Two opposite brushes of a 36 V motor share the negative lead, and this part connects them. Origin: the motor's axis; it lies flat on an insulating plate.

- Brushes at 135° and 315°. Each has two 2 mm rivets at radius 33 mm, 13.6° either side, and a 1.6 mm copper pigtail, soldered at radius 33 mm, 27° beyond it.
- Lead: 4 mm² copper, soldered at radius 33 mm, 100°.
- Current: 18 A continuous, 50 A for 10 s, shared equally by the brushes.
- An assembly wire of 1.2 mm passes at radius 30.6 mm on each brush's centre line.
- Metal hub: radius 23 mm. The positive conductor occupies radii 37.5 to 40.5 mm, with lugs in to 31 mm between 26° and 85° and between 206° and 257°. Keep 2.5 mm from all of these.
- Conductive carbon dust settles here.
- 40 a year.

Clearances fix the route. A band from radius 25.5 to 28.5 mm stays 2.5 mm from the hub and 2.5 mm inside the positive lugs. It runs from 95° to 347°, past both brushes.

Lugs reach out to radius 35 mm for the rivets and solder joints, again 2.5 mm short of the positive band. One lug is lengthened to 95° to take the lead. The lugs are interrupted on each brush's centre line, so the assembly wire passes.

The band is loaded most at 135°, where the lugs are interrupted between the lead and both pigtails. All 18 A pass there: 6 A/mm² in 3 × 1 mm, and 17 A/mm² at the peak, which warms copper by only about 15 K in 10 s. So 1 mm is enough, and copper solders well.

It is laser-cut flat, with no bends. Rivet holes are 2.1 mm and pigtail holes 1.8 mm. Insulating black paint covers it except at the solder spots, because carbon dust would otherwise bridge the gaps.

CAD program (CadQuery, mm):

```python
"""Minus strap."""

import math
import cadquery as cq

BRUSH_ROOM_D = 86
REAR_HUB_D = 46
POLE_ANGLES = (45, 135, 225, 315)  # magnets, north and south in turn, and brushes
PIGTAIL_ANGLE = 27
PIGTAIL_HOLE = 1.8
RIVET_HOLE = 2.1
RIVET_CIRCLE_R = 33
RIVET_PITCH = 15.5
RIVET_R = math.sqrt(RIVET_CIRCLE_R**2 - RIVET_PITCH**2 / 4)
CREEPAGE = 2.5  # pole to pole and to the frame; IEC 60664-1 asks 1.8 at 40 V and pollution degree 3
STRAP_T, STRAP_W, STRAP_LUG_ANGLE = 1, 3, 5
STRAP_INNER_R, STRAP_OUTER_R = REAR_HUB_D / 2 + CREEPAGE, BRUSH_ROOM_D / 2 - CREEPAGE
BLACK_ANGLE = 100


def polar(radius, angle):
    return (radius * math.cos(math.radians(angle)), radius * math.sin(math.radians(angle)))


RIVET_ANGLE = math.degrees(math.atan(RIVET_PITCH / 2 / RIVET_R))


def rivet_holes(poles):
    return [polar(RIVET_CIRCLE_R, a + side * RIVET_ANGLE) for a in poles for side in (-1, 1)]


def pigtail_holes(poles):
    return [polar(RIVET_CIRCLE_R, a + PIGTAIL_ANGLE) for a in poles]


MINUS_POLES = POLE_ANGLES[1::2]


def strap_outline(poles, arc, lugs, lead_angle):
    """arc and lugs are the inner and outer radii; the angles of poles rise along the strap."""
    spans = [span for a in poles for span in ([a - RIVET_ANGLE], [a + RIVET_ANGLE, a + PIGTAIL_ANGLE])]
    min(spans, key=lambda span: abs(span[-1] - lead_angle)).append(lead_angle)
    angles = [a for span in spans for a in (min(span) - STRAP_LUG_ANGLE, max(span) + STRAP_LUG_ANGLE)]
    first, last = angles[0], angles[-1]
    flat = (
        cq.Workplane("XY")
        .moveTo(*polar(arc[0], last))
        .threePointArc(polar(arc[0], (first + last) / 2), polar(arc[0], first))
    )
    # lugs and the bare arc between them take turns along the outer edge
    for i, (start, end) in enumerate(zip(angles, angles[1:])):
        radius = arc[1] if i % 2 else lugs[1]
        flat = (
            flat.lineTo(*polar(radius, start))
            .threePointArc(polar(radius, (start + end) / 2), polar(radius, end))
        )
    return flat.close()


arc, lugs = (STRAP_INNER_R, STRAP_INNER_R + STRAP_W), (STRAP_INNER_R, STRAP_OUTER_R - STRAP_W - CREEPAGE)
strap = (
    strap_outline(MINUS_POLES, arc, lugs, BLACK_ANGLE)
    .pushPoints(rivet_holes(MINUS_POLES))
    .circle(RIVET_HOLE / 2)
    .pushPoints(pigtail_holes(MINUS_POLES))
    .circle(PIGTAIL_HOLE / 2)
    .extrude(STRAP_T)
)

result = strap
```
